Four of these, all alike, form the top, bottom and sides of a small wooden desk robot: 40 a year. Distances in mm run back from the wall's front edge; squares are centred on the case's axis.

- Case: 42 square outside, corners R1.5, 35.6 from front to back.
- 0 to 0.5: a pane 39.6 square, stopped from moving back.
- 0.65 to 13.15: a display and its frame, 38 square, with a stop behind the frame.
- Circuit boards 36 square pass in from the rear.
- 24.6 to 34.6: blocks 7 square in two opposite corners, on a 38.2 square, with a stop in front of them.
- 34.6 to 35.6: the cover's spigot, 37.8 square.
- A veneer glued on in front and the cover's plate behind, each 42 square, hide the front and rear edges.
- Loads: 100 N on the middle of the top; 50 N rearward from the frame.
- Heated rooms. All outer faces and ends show as clean wood.
- The router cuts one face at a time with upright cutters.

Clean visible ends call for routing, since a laser would char them. Beech 2.5 mm thick leaves a 37 mm room, enough for the 36 mm boards. The grain runs along the wall, so the case moves with humidity mainly in depth.

Mitred ends would slide on each other when clamped. One end therefore runs on and laps the next wall, with its outer edge rounded to 1.5 mm. The other end carries a tongue 1.4 mm thick and 1 mm long for a groove 1.5 mm wide and 1.1 mm deep. This adds glue area to an end-grain joint and stays hidden.

Rebates make the stops: 1.4 mm deep for the pane, 0.6 mm for frame, blocks and spigot. Between them, 11.45 mm keeps full thickness. If that strip alone carried the hand, 925 N·mm / 11.9 mm³ = 78 MPa, below beech's 110 or so.

The inner face is cut first, then tongue and rounding from outside.

The part in CadQuery (millimetres):

```python
"""Wall. Top, bottom and both sides: the rounded end of each laps the next, and takes its tongue in a groove. The inner face lies on z = 0."""

import cadquery as cq

SIDE = 42  # width and height
DEPTH = 38
CORNER_R = 1.5
WALL_T = 2.5
ROOM = SIDE - 2 * WALL_T
FIT = 0.2  # play of what is glued into the case
LEAD_IN = 0.3
VENEER_T = 0.4
BACKING_SIDE = 39.6
BACKING_T = 0.5
FACE_GAP = 0.15  # from pane to matrix: the walls between frame and rim shrink and swell by 0.13 over a year
MATRIX_T = 8
FRAME_T = 4.5  # faced down from 6 until the measured matrix leaves the gap to the pane
SEAT = 38.2  # takes the largest matrix, 0.25 over its size
SEAT_L = BACKING_T + FACE_GAP + MATRIX_T + FRAME_T
REBATE = (SEAT - ROOM) / 2
LEDGE = (BACKING_SIDE + FIT - ROOM) / 2  # depth of the pane's rebate
TONGUE_T, TONGUE_L = 1.4, 1
GROOVE_W, GROOVE_H = 1.5, 1.1
PLATE_T = 2
SPIGOT_H = 1
WALL_L = DEPTH - VENEER_T - PLATE_T
BLOCK_L = 10
BLOCK_SEAT_L = SPIGOT_H + BLOCK_L

tip, near, far = -ROOM / 2 - TONGUE_L, ROOM / 2, ROOM / 2 + GROOVE_W

wall = (
    cq.Workplane("XY", origin=(-ROOM / 2, 0, 0))
    .box(ROOM + WALL_T, WALL_L, WALL_T, centered=False)
    .faces(">X")
    .edges(">Z")
    .fillet(CORNER_R)
)

tongue = cq.Workplane("XY", origin=(tip, 0, 0)).box(TONGUE_L, WALL_L, TONGUE_T, centered=False)

# groove with its lead-in
groove = (
    cq.Workplane("XZ")
    .polyline([(near - LEAD_IN, 0), (far + LEAD_IN, 0), (far, LEAD_IN), (far, GROOVE_H), (near, GROOVE_H), (near, LEAD_IN)])
    .close()
    .extrude(-WALL_L)
)

wall = wall.union(tongue).cut(groove)

# rebates of pane, frame and blocks
for y, length, depth in [
    (0, BACKING_T, LEDGE),
    (0, SEAT_L, REBATE),
    (WALL_L - BLOCK_SEAT_L, BLOCK_SEAT_L, REBATE),
]:
    wall = wall.cut(cq.Workplane("XY", origin=(tip, y, 0)).box(far - tip, length, depth, centered=False))

result = wall
```
